We need the seal between the cover and the housing of a wall-hung inverter. It keeps the electronics to IP65 for 15 years outdoors, at -25 to 60 °C outside and about 73 °C inside.

It lies in a groove in the housing's rim. The groove's centre line is a rectangle of 363 × 473 mm with corners of 15.5 radius. The groove is 7 mm deep, 4 wide at the mouth and 3.4 at the foot.

A tongue on the cover, 2 mm wide and central, enters the groove by 2.5 mm. Metal stops set that depth, but either casting can warp by a few tenths.

Six screws hold the cover, up to 320 mm apart. The seal may push with no more than about 0.3 N per mm of length, or the cover bows between them. We build 60,000 units a year with one seal each.

The tongue's travel is fixed and the cover is held at only six points, so the seal must give way easily. I use closed-cell silicone foam, foamed in the mould as one loop, which leaves no joint and gives it a tight skin.

The section is 3.1 wide and 7 high. It fills the groove's depth and is 0.3 mm narrower than the groove's foot. The tongue squeezes it by 2.5 / 7 = 36 %. If warp opens the gap by 0.5 mm, 2.0 / 7 = 29 % is left.

Solid rubber of this section would not even fit. Under the tongue the groove has at most 3.7 × 7 - 2 × 2.5 = 20.9 mm², and the section is 21.7 mm². Foam takes up the difference in its cells.

Its push is estimated at 0.25 N/mm, still to be tested. Over 1,645 mm that is 411 N, or 69 N a screw.

CAD program (OpenSCAD, mm):

```openscad
// Cover gasket. Closed-cell silicone foam, squeezed 36 %: it pushes with 0.25 N a mm, so the cover bows 0.1 between its corner screws.

$fn = 96;

WIDTH = 370;
HEIGHT = 480;
CORNER = 19;
SEAL_INSET = 3.5;
GROOVE_DEEP = 7;
SEAL_WIDE = 3.1;

SEAL_LINE = [WIDTH - 2 * SEAL_INSET, HEIGHT - 2 * SEAL_INSET, CORNER - SEAL_INSET];

module rounded_rectangle(wide, high, corner) {
    hull()
        for (x = [-1, 1], y = [-1, 1])
            translate([x * (wide / 2 - corner), y * (high / 2 - corner)])
                circle(corner);
}

// A closed band along a rounded rectangle: width, height, corner radius.
module band(line, deep, wide) {
    linear_extrude(deep)
        difference() {
            rounded_rectangle(line[0] + wide, line[1] + wide, line[2] + wide / 2);
            rounded_rectangle(line[0] - wide, line[1] - wide, line[2] - wide / 2);
        }
}

band(SEAL_LINE, GROOVE_DEEP, SEAL_WIDE);
```
